- Job: takes the pallet's push when a driverless pallet truck backs under it, so that the pallet never reaches the steel plate behind. It also holds the towing eye.
- Datum: truck centreline, floor, and the rear face of that plate.
- Plate: vertical steel, 8 mm thick, ending 173 mm above the floor. It has a 14 mm hole on the centreline, 136 mm up, which clears the end of the eye bolt.
- Keep clear of screw holes 50 mm either side of the centreline, 98 mm up.
- Pallet: its middle block is 145 mm wide. The deck's edge lies 100 to 144 mm above the floor, or 53 mm higher when lifted.
- Towing eye: DIN 580, M10.
- Loads: 4 kN push with the drives stalled; 0.5 kN tow.
- Dry indoor use, 200 a year.

The stop has to meet the pallet at both heights. A block 100 wide and 64 high, centred on the eye bolt's hole, reaches from 104 to 168 mm above the floor. It covers 40 mm of the lowered deck's edge. With the pallet lifted it bears on the middle block and 15 mm of the deck. At 4 kN the lowered contact sees 4000 / (100 × 40) = 1 MPa, which wood stands.

I cut it from 10 mm S355 plate by laser and weld it to the plate behind. The thickness keeps the pallet 10 mm off that plate and gives the M10 thread more than six turns. The thread goes right through, so the bolt's end can run on into the clearance hole. It is drilled and tapped before welding. The corners have an 8 mm radius, and the block stays 5 mm clear of the nearest screw holes.

The part in FreeCAD (millimetres):

```python
"""Pallet stop. Meets the pallet's middle, lowered or lifted; its thread takes a DIN 580 eye bolt for towing.
Drawn lying flat: the origin is the middle of the welded face, on the truck's centreline and 136 above the floor, and z points rearward to the pallet."""

import FreeCAD as App
import Part
from FreeCAD import Vector

PALLET_STOP = (100, 64, 10)
TOW_THREAD = 10

length, width, thickness = PALLET_STOP
stop = Part.makeBox(length, width, thickness, Vector(-length / 2, -width / 2, 0))
corners = [e for e in stop.Edges if abs(e.CenterOfMass.z - thickness / 2) < 0.001 and abs(e.Length - thickness) < 0.001]
stop = stop.makeFillet(8, corners)
stop = stop.cut(Part.makeCylinder(TOW_THREAD / 2, thickness))

result = stop
Part.show(result)
```
